A 1.25 kg servo motor drives a robot's forearm by belt and must slide 2.5 mm each way, up and down, to tension it. From the motor's middle position, the housing offers two 16 mm pads, each with an M5 thread in its middle, at 27 mm to each side and 38.2 mm up, and between them, 36.2 mm up, a hole for an eccentric key with an 8 mm cam. The motor has a 60 mm square flange, 7 mm thick, with a 50 mm pilot and four 5.5 mm holes on a 70 mm circle; the belt pulls upward with up to 270 N, 12.5 mm in front of the pads' plane, below lies a trough of 37 mm radius centred 12 mm under the motor's axis, and 300 are needed a year.

The motor hangs from two screws above it, so belt pull and motor weight tilt the plate. That decides the material: in S235, 5 mm thick, it tilts a third as far as in aluminium of the same thickness. Zinc plating keeps it from rusting.

Two upright slots, 5.5 mm wide, give the M5 screws 2.5 mm of travel each way. Between them a cross slot, 8.2 mm wide, takes the key's cam: turning the key lifts or lowers the plate and holds it until the screws are tight.

The lower corners are rounded to 9 mm. With the motor at its lowest, square corners would reach 37.7 mm from the trough's centre and touch it.

Outline, pilot hole and slots are cut by laser. Four M5 threads for the motor are then tapped through the full 5 mm, which steel bears well.

CAD program (FreeCAD, mm):

```python
"""J4 motor plate, drawn lying flat: y is up in the robot, and z = 0 lies on the housing's pads."""

import math
import FreeCAD as App
import Part
from FreeCAD import Vector

ELBOW_OFFSET = 45
O = (0, 0)
CLEARANCE = {3: 3.4, 4: 4.5, 5: 5.5, 6: 6.6, 8: 9, 10: 11, 12: 13.5}


def around(centre, d, count, first=0):
    """Points on a bolt circle."""
    turns = [math.radians(first + 360 * k / count) for k in range(count)]
    return [(centre[0] + d / 2 * math.cos(t), centre[1] + d / 2 * math.sin(t)) for t in turns]


def both(v):
    return -v, v


def rod(at, d, a, b):
    return Part.makeCylinder(d / 2, b - a, Vector(at[0], at[1], a))


def slot(at, r, way, travel, a, b):
    """A slot that runs by travel to each side of its middle, from level a to level b."""
    middle, along = Vector(at[0], at[1], a), Vector(way[0], way[1], 0)
    side = Vector(-way[1], way[0], 0) * r
    first, second = middle - along * travel, middle + along * travel
    edges = [
        Part.Arc(first + side, first - along * r, first - side).toShape(),
        Part.LineSegment(first - side, second - side).toShape(),
        Part.Arc(second - side, second + along * r, second + side).toShape(),
        Part.LineSegment(second + side, first + side).toShape(),
    ]
    return Part.Face(Part.Wire(edges)).extrude(Vector(0, 0, b - a))


MOTOR_PILOT, MOTOR_CIRCLE, MOTOR_M = 50, 70, 5
HTD_PITCH, BELT_LENGTH, DRIVER, DRIVEN = 3, 270, 30, 44


def belt_centres(pitch, length, driver, driven):
    free = length - (driver + driven) * pitch / 2
    step = (driven - driver) * pitch / math.pi
    return round((free + math.sqrt(free**2 - 2 * step**2)) / 4, 1)


TENSION, CAM_KEY = 2.5, (3, 8)  # each way that a motor slides; pin and cam of the eccentric key that pushes it
J4_MOTOR_AT = (0, ELBOW_OFFSET - belt_centres(HTD_PITCH, BELT_LENGTH, DRIVER, DRIVEN))
J4_PLATE = 5
J4_KEY_AT = (0, 2)
J4_SLIDE_AT, J4_SLIDE_M = [(u, 4) for u in both(27)], 5


def motor_plate(shape, thick, centre):
    """About the motor's axis. Its slots let the motor move along the belt; an eccentric key, turned in the cross slot, sets and holds the tension until the screws are tight."""
    about = lambda p: (p[0] - centre[0], p[1] - centre[1])
    low, high = -1, thick + 1
    cuts = [rod(O, MOTOR_PILOT + 0.4, low, high)]
    cuts += [slot(about(p), CLEARANCE[J4_SLIDE_M] / 2, (0, 1), TENSION, low, high) for p in J4_SLIDE_AT]
    cuts.append(slot(about(J4_KEY_AT), CAM_KEY[1] / 2 + 0.1, (1, 0), TENSION, low, high))
    # M5 for the motor
    cuts += [rod(p, MOTOR_M, low, high) for p in around(O, MOTOR_CIRCLE, 4, 45)]
    return shape.cut(cuts)


corners = [Vector(-31, -31, 0), Vector(31, -31, 0), Vector(34, 48, 0), Vector(-34, 48, 0)]
plate = Part.Face(Part.makePolygon(corners + corners[:1])).extrude(Vector(0, 0, J4_PLATE))

# round the upright edges: 9 at the bottom corners, 4 at the top ones
for radius, y in ((9, -31), (4, 48)):
    edges = [e for e in plate.Edges
             if abs(e.CenterOfMass.z - J4_PLATE / 2) < 0.01 and abs(e.CenterOfMass.y - y) < 0.01]
    plate = plate.makeFillet(radius, edges)

result = motor_plate(plate, J4_PLATE, J4_MOTOR_AT)
Part.show(result)
```
